- Carries all units of a 14 kg benchtop plate reader and holds its rear sockets. In mm: x from the case's left side, y from its front, z from the bench.
- Rests on bosses of the case at z 20, within x 29–551, y 32–367. M4 screws from below: x 50/530, y 62/318; (330, 110); (280, 290).
- Units with M4 threaded feet: chamber, x 142/375, y 44/208; monochromator, (100, 233), (145, 356), (205, 275.5); distributor, x 89/143, y 106.
- With M3 screws: supply, x 458.5/535.5, y 121.5/238.5; main board, x 309/435, y 234/352, and (372, 247).
- A spill chute passes through at x 412–444, y 42–210.
- Rear face at y 366. Centred on z 124: 9-pin serial socket, x 354; 60 mm fan, x 410; snap-in mains inlet 27 x 47, x 485; M4 hood screws, x 60, 300, 533.
- It is the mains earth; fingers stay out of the fan. 800 yearly.

Floor and socket panel must hold many units in fixed places and share one earth. A single sheet of 2 mm galvanised steel, laser cut and bent once, does both: the path from the earth stud to the panel has no joint in it. The laser places every hole in one set-up.

The floor is 512 x 330 mm. The panel rises to z 160, 6 mm above the fan.

An M4 thread in 2 mm of sheet would have 2 / 0.7, or fewer than three turns. So the nine places where the case is screwed on have 5.4 mm holes for clinch nuts. Units with threaded feet need only 4.5 mm clearance holes.

The bend has a 2 mm inside radius, and the nearest hole ends 3.7 mm before it, so bending hardly pulls it oval. A slot 36 mm wide, open at the front, clears the chute by 2 mm each side. The fan blows through nine slots 4 mm wide, too narrow for a finger.

CAD program (CadQuery, mm):

```python
"""Chassis."""

from math import sqrt
import cadquery as cq

RIGHT = (1, 0, 0)
AFT = (0, 1, 0)
CLEAR = {3: 3.4, 4: 4.5}
CLINCH_HOLE = {3: 4.2, 4: 5.4}


def grid(xs, ys):
    return [(x, y) for x in xs for y in ys]


def square(x, y, a, b=None):
    return grid((x - a / 2, x + a / 2), (y - (b or a) / 2, y + (b or a) / 2))


def at(place, *point):
    return (place * cq.Location(cq.Vector(*point))).toTuple()[0]


WIDTH = 580
FEET = grid((50, WIDTH - 50), (62, 318))
MID_BOSSES = [(330, 110), (280, 290)]
CHUTE = (416, 440, 46, 206)
SHEET, BEND_R = 2, 2
CHASSIS, CHASSIS_Z, BACK_TOP, PORT_Z = (34, 546, 36, 366), 22, 160, 124
SERIAL_X = 354
FAN_X = 410
INLET_X = 485
HOOD_SCREWS = grid((60, 300, 533), (PORT_Z,))
FAN_HOLES, SERIAL_HOLES = square(FAN_X, PORT_Z, 50), grid((SERIAL_X - 12.5, SERIAL_X + 12.5), (PORT_Z,))
SUPPLY_POST = 8
SUPPLY, SUPPLY_HOLES = cq.Location((497, 180, CHASSIS_Z + SUPPLY_POST), (0, 0, 90)), square(0, 0, 117, 77)
EARTH = (528, 338)
BOARD = cq.Location((372, 293, CHASSIS_Z + 8))
BOARD_HOLES = [*square(0, 0, 126, 118), (0, -46)]
AXIS_Y = 126
FLOOR_Z = 86
CHAMBER = cq.Location((0, AXIS_Y, FLOOR_Z))
LEGS = grid((142, 375), (-82, 82))
MONO_LEG_H = 10
MONO = cq.Location((125, 331, CHASSIS_Z + MONO_LEG_H))
MONO_LEGS = [(-25, -98), (20, 25), (80, -55.5)]
DISTRIBUTOR_AXIS = 25
DISTRIBUTOR = cq.Location(cq.Plane((77, 106, CHASSIS_Z + DISTRIBUTOR_AXIS), AFT, RIGHT))
DISTRIBUTOR_SCREWS = [(0, -DISTRIBUTOR_AXIS, z) for z in (12, 66)]


def outline(x0, x1, y0, y1, r, height):
    return (
        cq.Workplane("XY")
        .moveTo((x0 + x1) / 2, (y0 + y1) / 2)
        .rect(x1 - x0, y1 - y0)
        .extrude(height)
        .edges("|Z")
        .fillet(r)
    )


def grown(box, by):
    return box[0] - by, box[1] + by, box[2] - by, box[3] + by


def spots(place, points):
    return [at(place, *p)[:2] for p in points]


LEG_SPOTS = spots(CHAMBER, LEGS) + spots(MONO, MONO_LEGS)

x0, x1, y0, y1 = CHASSIS
BACK = cq.Workplane("XZ", origin=(0, y1, 0))


def port(x, width, height, r):
    return BACK.moveTo(x, PORT_Z).rect(width, height).extrude(SHEET).edges("|Y").fillet(r)


# bent sheet
chassis = (
    cq.Workplane("YZ", origin=(x0, 0, 0))
    .moveTo(y0, CHASSIS_Z - SHEET)
    .lineTo(y1 - SHEET - BEND_R, CHASSIS_Z - SHEET)
    .tangentArcPoint((y1, CHASSIS_Z + BEND_R), relative=False)
    .lineTo(y1, BACK_TOP)
    .lineTo(y1 - SHEET, BACK_TOP)
    .lineTo(y1 - SHEET, CHASSIS_Z + BEND_R)
    .tangentArcPoint((y1 - SHEET - BEND_R, CHASSIS_Z), relative=False)
    .lineTo(y0, CHASSIS_Z)
    .close()
    .extrude(x1 - x0)
)

# floor holes
chassis = (
    chassis.copyWorkplane(cq.Workplane("XY"))
    .pushPoints(FEET + MID_BOSSES).circle(CLINCH_HOLE[4] / 2)
    .pushPoints(LEG_SPOTS + spots(DISTRIBUTOR, DISTRIBUTOR_SCREWS)).circle(CLEAR[4] / 2)
    .pushPoints([EARTH]).circle(4 / 2)
    .pushPoints(spots(SUPPLY, SUPPLY_HOLES)).circle(CLEAR[3] / 2)
    .pushPoints(spots(BOARD, BOARD_HOLES)).circle(CLINCH_HOLE[3] / 2)
    .cutBlind(CHASSIS_Z)
    .cut(outline(*grown((*CHUTE[:2], 0, CHUTE[3]), 6), 5, CHASSIS_Z))
)

# back holes
chassis = (
    chassis.copyWorkplane(BACK)
    .pushPoints(HOOD_SCREWS).circle(CLINCH_HOLE[4] / 2)
    .pushPoints(FAN_HOLES).circle(CLEAR[4] / 2)
    .cutBlind(SHEET)
    .cut(port(INLET_X, 27.5, 47.5, 2))  # IEC C14 inlet module
    .cut(port(SERIAL_X, 20.5, 11.4, 3))  # D-sub 9, with room for the plug's shell
    .pushPoints([(SERIAL_X, PORT_Z)])
    .slot2D(SERIAL_HOLES[1][0] - SERIAL_HOLES[0][0] + CLEAR[3], CLEAR[3])
    .cutBlind(SHEET)
)
for x in range(-24, 25, 6):  # fan guard
    chassis = (
        chassis.pushPoints([(FAN_X + x, PORT_Z)])
        .slot2D(round(2 * sqrt(28 ** 2 - x ** 2)), 4, 90)
        .cutBlind(SHEET)
    )

result = chassis
```
